The front castor of a household robot stands in a moulded ABS housing, 2.4 mm thick. This part fixes one side of that housing to the steel castor plate above. Two per robot, 600 a year.

Datum: the M4 thread in the plate's underside, on the housing's left.
- The housing's inner wall is 10.3 outboard at the plate's underside and leans outward by 4 degrees going down. It runs straight from 29 aft to 9 forward of the datum, and curves inward beyond.
- The castor's swivelling head has a radius of 21; its axis is 32 inboard and 5 forward. Don't touch it.
- A foot or a wheelchair may knock the housing aft with 200 N, 35 below the plate. Both sides share that.
- The screw goes in from below, after the housing is in place.
- The right side is a mirror image.

A lug moulded inside the housing would undercut its tool. A separate flat piece bonded in avoids that, and ABS bonds well to ABS. It is laser-cut from 4 mm sheet.

It is 37 mm long and about 15 wide. The outer edge follows the housing's wall 0.05 mm inside it at the top; as the wall leans and the edge is square, the gap opens to about 0.34 mm at the bottom, which adhesive fills. Because the edge is square, the same piece turned over fits the right side.

Half the knock is 100 N. With its 35 mm lever it puts 3.5 N m into a joint of 37 x 4 mm: 6 x 3500 / (4 x 37²) = 3.8 MPa at the ends, plus 0.7 of direct shear. That is why it runs the length of the straight wall.

The screw's hole is 4.5 mm. The inner edge lies 5 mm inboard of it, 6 mm clear of the castor's head.

The model, in CadQuery:

```python
"""Housing ledge, as it lies on the left: x runs forward, y outboard and z up from its underside. The brief's datum is at (368, 32, 4)."""

import cadquery as cq


def both_sides(*spots):
    return [(x, side * y) for x, y in spots for side in (1, -1)]


CLEAR = {3: 3.4, 4: 4.5, 5: 5.5, 6: 6.6, 8: 9}
GLUE = 0.1
CASTOR_H = 74
HOUSING = [(29, 319, 421, 96, 21, 47.5), (160, 321.5, 411, 77, 15, 28)]  # z, aft, fore, width, radius aft and fore
HOUSING_WALL = 2.4
LEDGE_T, LEDGE_SPAN, LEDGE_Y, HOUSING_SCREWS = 4, (340, 377), 27, both_sides((368, 32))  # two ledges bonded inside it


def between(x0, x1, width=400):
    return cq.Workplane("XY").center((x0 + x1) / 2, 0).rect(x1 - x0, width)


def housing_section(z, wall, thickness):
    low, high = HOUSING
    _, aft, fore, width, aft_r, fore_r = (a + (b - a) * (z - low[0]) / (high[0] - low[0]) for a, b in zip(low, high))
    return (
        between(aft + wall, fore - wall, width - 2 * wall)
        .extrude(thickness)
        .edges("|Z and <X")
        .fillet(aft_r - wall)
        .edges("|Z and >X")
        .fillet(fore_r - wall)
    )


# Its outer edge follows the housing's wall; turned over, it serves on the other side.
ledge = (
    housing_section(CASTOR_H, HOUSING_WALL + GLUE / 2, LEDGE_T)
    .intersect(
        cq.Workplane("XY")
        .box(LEDGE_SPAN[1] - LEDGE_SPAN[0], 200, LEDGE_T, centered=False)
        .translate((LEDGE_SPAN[0], LEDGE_Y, 0))
    )
    .cut(cq.Workplane("XY").pushPoints(HOUSING_SCREWS[:1]).circle(CLEAR[4] / 2).extrude(LEDGE_T))
)

result = ledge
```
